A nozzle rod hangs under a drone's motor from a silicone sleeve, and this part joins the two and lets the liquid in. The sleeve is 32 mm long with a 9.4 mm bore; the fitting above fills its first 13 mm, and it must stay free to bend in between. Below, on the same axis, comes the rod, a 12.7 mm aluminium tube that is bonded in. The liquid arrives from the side through a hose fitting with an M5 stud 4 mm long, at up to 3.5 bar, and must go only downward. The rod may strike the crop, when the sleeve should bend and not come off. Spray chemicals wet it inside and out. 8,000 are required each year.

All its main features share one axis, so it is turned from 6061 bar, from both ends, and anodised against the spray. Only the side port is milled, drilled and tapped.

The top is a barbed spigot, 10 mm across and 13 mm long. It stretches the sleeve's 9.4 mm bore, the barb at 10.8 mm keeps it from slipping off, and 6 mm of sleeve stays free to bend. The spigot is solid, so no liquid gets into the sleeve.

The body is 17 mm across. A 6 mm bore leads from the port down to a socket for the rod, 12.8 mm wide and 12 mm deep. At 3.5 bar the liquid pushes the rod out with 44 N; over 479 mm² of glue that is 0.1 MPa. A flat 7.5 mm from the axis seats the fitting and leaves 4.5 mm of thread for its 4 mm stud.

The part in CadQuery (millimetres):

```python
"""Rod head."""

import cadquery as cq

INCH = 25.4
LEAD_IN = 0.5
SPIGOT_D = 10
SPIGOT_L = 13
HEAD_D, HEAD_L, HEAD_PORT, HEAD_SEAT, HEAD_FLAT, HEAD_BORE = 17, 28, 8, 12, 7.5, 6
ROD_D = 0.5 * INCH


def spigot(z, way):
    """Profile of a barbed spigot that stands on z, from its root to the axis."""
    r = SPIGOT_D / 2
    return [
        (r, z),
        (r, z + way * (SPIGOT_L - 6)),
        (r + 0.4, z + way * (SPIGOT_L - 4)),
        (r - 0.4, z + way * SPIGOT_L),
        (0, z + way * SPIGOT_L),
    ]


r, seat = HEAD_D / 2, ROD_D / 2 + 0.05
profile = [
    (0, -3),
    (HEAD_BORE / 2, -4.8),
    (HEAD_BORE / 2, HEAD_SEAT - HEAD_L),
    (seat, HEAD_SEAT - HEAD_L),
    (seat, -HEAD_L),
    (r - LEAD_IN, -HEAD_L),
    (r, LEAD_IN - HEAD_L),
    (r, 0),
    *spigot(0, 1),
]
head = cq.Workplane("XZ").polyline(profile).close().revolve(360, (0, 0), (0, 1))

flat = cq.Workplane("XY", origin=(-HEAD_D, -r, -HEAD_PORT - 6)).box(
    HEAD_D - HEAD_FLAT, HEAD_D, 12, centered=False
)
port = cq.Workplane("YZ", origin=(0, 0, -HEAD_PORT)).circle(5 / 2).extrude(-r)  # M5 port

result = head.cut(flat).cut(port)
```
